Background: a circuit board with screw terminals sits on top of a lithium pouch. This part lies between them, protects the pouch and spreads the load. 20 a year.

Datum: centre of the board's underside, x forward, y left.

- Board: 22 × 13.5 mm. Stay inside its outline.
- Solder joints stand 0.6 mm down from it at (−7.2, −5.25), (−7.2, −1.75), (7.7, −1.75) and (7.7, 1.75). At least 0.5 mm of solid insulation must remain between them and the pouch.
- Two clipped leads, 0.4 mm thick, stand down at y = 4.2 mm; stay clear.
- A temperature sensor under the board at (−2.8, −1.3) must reach the pouch, in a free space 3 mm across.
- Pouch: x from −9.6 to 12.4 mm, y from −5.8 to 4.2 mm, flat on top but for a 0.8 mm round along each long edge.
- A screwdriver's push reaches the board as 1.5 N down and 4.8 N lengthwise, the latter 4.1 mm above the datum.
- Both faces are joined by thin adhesive tape.

The solder joints decide the form: left alone, they would press into the pouch. A hard ABS plate, 21 × 9 × 1.5 mm, lies flat on the cell and has two grooves in its upper face, one for each pair of joints. They are 0.9 mm deep. The joints keep 0.3 mm of air, and 0.6 mm of plastic stays under them.

Each groove is 2.6 mm wide, runs in from one long edge and ends 1.3 mm past the inner joint. The plate's left edge is at y = 3.2 mm, which clears the clipped leads. A 3 mm hole lets the sensor through to the cell.

The plate's right edge hangs over the pouch's round, so it bears on about 160 mm² of pouch, and 1.5 N averages 9 kPa. The lengthwise push tips it with 4.8 × 5.6 = 27 N·mm, which adds about 48 kPa at one end. Laser-cut sheet would need a second layer for the blind grooves. Printing makes them in one piece, solid, with the flat face on the bed and the grooves open upward.

CAD program (OpenSCAD, mm):

```openscad
// Converter pad. A hard plate that spreads the screwdriver's load over the cell, and lies between it and the solder joints.
// The origin is under the board's centre, on the plate's underside: 1.5 mm below the brief's datum.

$fn = 96;
eps = 0.01;

BOARD_CORNER = 0.5;
CONVERTER_AT = [-0.4, -1.2];
THERMISTOR_AT = [-2.8, -1.3];  // under the converter, bedded on the cell in thermal paste
THERMISTOR_WINDOW = 3;
CONVERTER_PAD = [21, 9, 1.5];  // under the converter
CONVERTER_PAD_AT = [0.2, -1.3];
JOINT_GROOVE = [2.6, 0.9];  // width and depth; one takes the solder joints of each block
BLOCK_PITCH = 3.5;
BLOCK_HALF = 3.4;
BLOCK_TILT = 18;  // each lies back on its angled pins, whose right angle is opened by this much
BLOCK_HEELS = [[-9.6, -4.7, -1], [9.3, -1.2, 1]];  // rear and front: the edge on the board, and which way the screws face
PIN_STUB = 1;

// How far the pins' knees lie inward from the heel
KNEE_INSET = BLOCK_HALF * sin(BLOCK_TILT) + PIN_STUB * cos(BLOCK_TILT);

function pin_hole(heel, pole) =
    [heel[0], heel[1]] - heel[2] * [KNEE_INSET, pole * BLOCK_PITCH / 2] - CONVERTER_AT;

module plate() {
    linear_extrude(CONVERTER_PAD[2])
        difference() {
            translate(CONVERTER_PAD_AT)
                offset(r = BOARD_CORNER)
                    square([CONVERTER_PAD[0] - 2 * BOARD_CORNER,
                            CONVERTER_PAD[1] - 2 * BOARD_CORNER], center = true);
            translate(THERMISTOR_AT)
                circle(d = THERMISTOR_WINDOW);
        }
}

// Runs from the inner pin out through the plate's edge
module joint_groove(heel) {
    translate([0, 0, CONVERTER_PAD[2] - JOINT_GROOVE[1]])
        linear_extrude(JOINT_GROOVE[1] + eps)
            translate(pin_hole(heel, 1))
                hull()
                    for (y = [0, heel[2] * CONVERTER_PAD[1]])
                        translate([0, y])
                            circle(d = JOINT_GROOVE[0]);
}

difference() {
    plate();
    for (heel = BLOCK_HEELS)
        joint_groove(heel);
}
```
